Background: a small indoor quadcopter stands on the lower ends of its four motor pods. Each needs a soft, quiet foot that also closes the hole in the pod's floor.

Datum: pod axis, underside of the pod's floor, z = 0 and up.
- The floor is 0.9 mm thick with a 2.4 mm hole. Three cooling slots cut into its edge to within 2.7 mm of the axis and must stay open.
- Above the floor is a cup 4.3 mm across. Motor leads cross it, with their lowest point at z 1.4.
- Fitted by hand from below, before the motor; it must not fall out in use.
- The aircraft weighs 34 g and may land on one foot from 850 mm, which is 0.28 J.
- It must not mark furniture.
- Yearly need: 400,000.

One soft moulding can be both pad and fastener. Thermoplastic elastomer is quiet and kind to furniture, and it stretches enough to snap through a hole smaller than its head.

The pad is 5.4 mm across, exactly what the cooling slots leave, and 1 mm thick with a 0.3 mm bevel round its underside. It softens a landing but can't absorb a full fall; the pod's struts have to do that.

A 2.4 mm stem fills the hole over the floor's 0.9 mm. The head above is 3 mm across, 0.3 mm wider on each side than the hole, and tapers to 2.2 mm so that it finds its way in. It is only 0.4 mm high and ends at z 1.3, just below the leads. The shape is round throughout, so it goes in at any angle, and the head strips out of the mould by its own softness.

The part in FreeCAD (millimetres):

```python
"""Foot, drawn upward from the underside of its pad: z = 0 here lies 1 mm below the brief's datum, the underside of the pod's floor."""

import FreeCAD as App
import Part
from FreeCAD import Vector

POD_Z0 = 1
POD_FLOOR = 0.9
CUP_FLOOR = POD_Z0 + POD_FLOOR
FOOT_D, FOOT_STEM_D, FOOT_HEAD_D, FOOT_HEAD_H = 5.4, 2.4, 3, 0.4  # stem and head


def turned(profile):
    """A solid of revolution about z from (radius, height) corners."""
    points = [Vector(r, 0, z) for r, z in profile]
    face = Part.Face(Part.makePolygon(points + points[:1]))
    return face.revolve(Vector(0, 0, 0), Vector(0, 0, 1), 360)


neck = CUP_FLOOR

result = turned([(0, 0), (FOOT_D / 2 - 0.3, 0), (FOOT_D / 2, 0.3), (FOOT_D / 2, POD_Z0), (FOOT_STEM_D / 2, POD_Z0), (FOOT_STEM_D / 2, neck), (FOOT_HEAD_D / 2, neck),
               (FOOT_HEAD_D / 2, neck + 0.1), (FOOT_STEM_D / 2 - 0.1, neck + FOOT_HEAD_H), (0, neck + FOOT_HEAD_H)])
Part.show(result)
```
